This is the face to which users bolt a gripper on a fast picking robot. It also closes the tool bearing from below. Heights are from the gripper's face, upwards.

- Gripper side: ISO 9409-1 on a 63 mm circle, M6 threads, one 6 mm dowel hole, 40 mm recess.
- The bearing's inner ring, 40 mm bore and 43.5 outside, has its lower face at 13.7 mm and must be clamped from below.
- A lip seal for a 42 mm shaft runs between 10.7 and 13.7 mm. A fixed ring, 72 mm across, surrounds it, with its underside at 10.7.
- The steel tool shaft ends in an 18 mm pilot at 10.3 mm. Above it is a 7.7 mm thick disc, whose underside is at 14 mm.
- A 10 mm passage for a hose, on the axis.
- The screws of the platform's rails must pass its rim from below; their heads begin at 38 mm radius.
- Load: 180 N down, 150 N sideways, 3 N m of torque, reversing.
- The gripper must keep its angle after the flange has been off.
- 100 a year.

Three neighbours meet on one axis here, the gripper, the seal and the bearing, so the part is turned, in two chuckings.

The disc is 75 mm across, not the standard's 80, so that the rails' screws pass its rim. It is 10 mm thick, which leaves 3 mm outside the M6 threads and 0.7 mm under the fixed ring. Seven threads and the dowel hole share the 63 mm circle, 45° apart. At full width right through, they would let a gripper's screw or dowel that reaches more than 10.7 mm in jam the tool against the fixed ring. So threads and dowel hole end 8 mm deep, and only 5 mm holes go on through the last 2 mm, where the tap runs out; the reamer stops at the step. A screw or dowel that is too long stops there, and the gripper, still loose, shows it. 8 mm of thread is 1.3 times the screw's diameter, which is enough in 7075.

A 42 mm neck rises to 13.7 mm. Its end presses the inner ring, and its side is the seal's track. For that it is hard-anodised, as bare aluminium would wear under the lip. An 18 mm socket in the neck centres on the shaft.

Six M3 screws, countersunk in the floor of the 6 mm deep recess, pull the flange up. A gap of 0.3 mm stays to the shaft's disc, so all their force goes through the bearing ring. A 3 mm pin hole on the same 30 mm circle restores the tool's angle. 7075 gives strong M6 threads in a light part.

The model, in build123d:

```python
"""Tool flange. Its neck bears on the inner ring, and is the lower seal's track."""

import math
from build123d import *

CORE = {3: 2.5, 4: 3.3, 5: 4.2, 6: 5, 8: 6.8, 10: 8.5, 12: 10.2, 16: 14}
CLEAR = {3: 3.4, 4: 4.5, 5: 5.5, 6: 6.6, 8: 9, 10: 11}
SINK = {3: 6.8, 5: 11.3}  # countersinks for ISO 10642
LEAD_IN = 0.5
CLAMP_GAP = 0.3  # left open under a bearing's cap, so that its screws bear on the rings whatever their width
CROSS_Z = -35
TOOL_SHOULDER_D = 42
TOOL_SEAL_W = 3
SHAFT_BORE = 10
SHAFT_PILOT = 18
SHAFT_PCD = 30
SHAFT_DOWEL = 3
RETAINER_T = 4
FLANGE_D = 75
FLANGE_T = 10
FLANGE_Z = -50
FLANGE_PCD = 63
FLANGE_RECESS = 40
FLANGE_RECESS_DEPTH = 6
FLANGE_THREAD_L = 8  # of the gripper's threads and dowel hole; only core holes go on, so that no screw or dowel reaches the fixed ring
RETAINER_Z = CROSS_Z - CLAMP_GAP - RETAINER_T
TOOL_BEARING_Z = RETAINER_Z + TOOL_SEAL_W
FLANGE_NECK_L = TOOL_BEARING_Z - FLANGE_Z - FLANGE_T


def cos(degrees):
    return math.cos(math.radians(degrees))


def sin(degrees):
    return math.sin(math.radians(degrees))


def polar(r, degrees):
    return r * cos(degrees), r * sin(degrees)


def ring_of(pcd, count, start=0):
    return [polar(pcd / 2, start + 360 * k / count) for k in range(count)]


FLANGE_DOWEL_AT, *FLANGE_HOLES = ring_of(FLANGE_PCD, 8)
SHAFT_DOWEL_AT, SHAFT_SCREWS = polar(SHAFT_PCD / 2, 0), ring_of(SHAFT_PCD, 6, 30)
FLIP = Rot(180, 0, 0)


def half_section(points):
    """The face of a turned shape, from its (radius, height) corners."""
    with BuildSketch(Plane.XZ) as section:
        with BuildLine():
            Polyline(*points, close=True)
        make_face()
    return section.sketch


rim, recess, neck, socket, bore, top = FLANGE_D / 2, FLANGE_RECESS / 2, TOOL_SHOULDER_D / 2, SHAFT_PILOT / 2, SHAFT_BORE / 2, FLANGE_T + FLANGE_NECK_L
with BuildPart() as flange:
    revolve(half_section([(bore, FLANGE_RECESS_DEPTH), (recess, FLANGE_RECESS_DEPTH), (recess, LEAD_IN), (recess + LEAD_IN, 0), (rim - 1, 0), (rim, 1), (rim, FLANGE_T - LEAD_IN), (rim - LEAD_IN, FLANGE_T),
                          (neck, FLANGE_T), (neck, top - CLAMP_GAP), (neck - CLAMP_GAP, top), (socket + LEAD_IN, top), (socket, top - LEAD_IN), (socket, FLANGE_T), (bore, FLANGE_T)]), Axis.Z)
    with Locations(*[Pos(*p) * FLIP for p in (*FLANGE_HOLES, FLANGE_DOWEL_AT)]):
        CounterBoreHole(CORE[6] / 2, 6 / 2, FLANGE_THREAD_L)
    with Locations(*[Pos(*p, FLANGE_RECESS_DEPTH) * FLIP for p in SHAFT_SCREWS]):
        CounterSinkHole(CLEAR[3] / 2, SINK[3] / 2, top - FLANGE_RECESS_DEPTH, 90)
    with Locations(SHAFT_DOWEL_AT):
        Hole(SHAFT_DOWEL / 2)

result = flange.part
```
